A tractor's blade has a hinged wing made as a shallow steel pan: a 3 mm skin with a folded edge at the tip, open at the back. Heaped material presses on the skin, which needs a stiffener along the wing at mid-height.

From the skin's inner face and the hinge tube's face:

- The stiffener runs from the hinge tube to the tip's folded edge, whose inner face is 819.9 mm away.
- The folded edge stands 56 mm from the skin, with an inside bend radius of 6 mm.
- An upright stiffener, 4.76 mm thick and equally deep, crosses 411.5 mm from the tube. It is slotted for half its depth from the skin side.
- Load: 1,000 N square to the skin, spread over the length.
- Outdoors, soil and snow lodge in the pan.
- One per wing, two wings: 200 a year.

The wing is a cantilever from the hinge tube. 1,000 N spread along it makes 410 N·m at the root and about 102 N·m at the crossing.

A flat strip on edge, 56 mm deep, fills the pan to its folded edge. In 4.76 mm plate the root section is 2,480 mm³, so even if this rib took the whole load alone it would see 165 MPa. S355 leaves a margin of two.

At the crossing a 5 mm slot is cut from the open side to half depth, so the two ribs push into each other and stand square for welding. The 28 mm left there sees about the same, 164 MPa, since the moment has fallen to a quarter.

At the tip, the corner next to the skin is cut off by 7 mm to clear the 6 mm bend. The rib is laser-cut flat, its edges are broken by 0.2 to 0.5 mm so that the powder covers them, and it is welded in and powder coated.

The rib is 818.9 mm long, 1 mm less than the space between the tube and the folded edge. At the full 819.9 mm it would jam wherever the fold or the tube strays inward. It is set against the tube, which keeps the slot 411.5 mm from there; the gap lies at the tip, where the bending moment is next to nothing, and the weld bridges it.

The part in build123d (millimetres):

```python
"""Long rib.

x = 0 lies at the crossing, 411.45 from the hinge tube's face, and +x points to the tip; y = 0 lies on the skin's inner face.
"""

from build123d import *

GA11 = 3.04
PL5 = 4.76
TUBE = 38.1
WING_TIP = 880
WING_THICK = 59
KNUCKLE_REACH = 19
PAN_ROOT = KNUCKLE_REACH + TUBE
PAN_LONG = WING_TIP - PAN_ROOT


def outline(*corners, mode=Mode.ADD):
    """A polygon in the open sketch, through corners (u, v) or (u, v, radius)."""
    face = Face(Wire.make_polygon([c[:2] for c in corners]))
    for u, v, radius in (c for c in corners if len(c) > 2):
        face = face.fillet_2d(radius, [face.vertices().sort_by_distance((u, v, 0))[0]])
    add(face, mode=mode)


RIB_DEEP, RIB_CORNER = WING_THICK - GA11, 7
RIB_GAP = 1  # at the tip, for the stray of the fold and the tube; the weld bridges it
start = -PAN_LONG / 2
end = PAN_LONG / 2 - GA11 - RIB_GAP
slot = RIB_DEEP

with BuildPart() as part:
    with BuildSketch():
        outline((start, 0), (end - RIB_CORNER, 0), (end, RIB_CORNER), (end, RIB_DEEP), (start, RIB_DEEP))
        with Locations((0, slot)):
            Rectangle(PL5 + 0.2, RIB_DEEP, mode=Mode.SUBTRACT)
    extrude(amount=PL5 / 2, both=True)

result = part.part
```
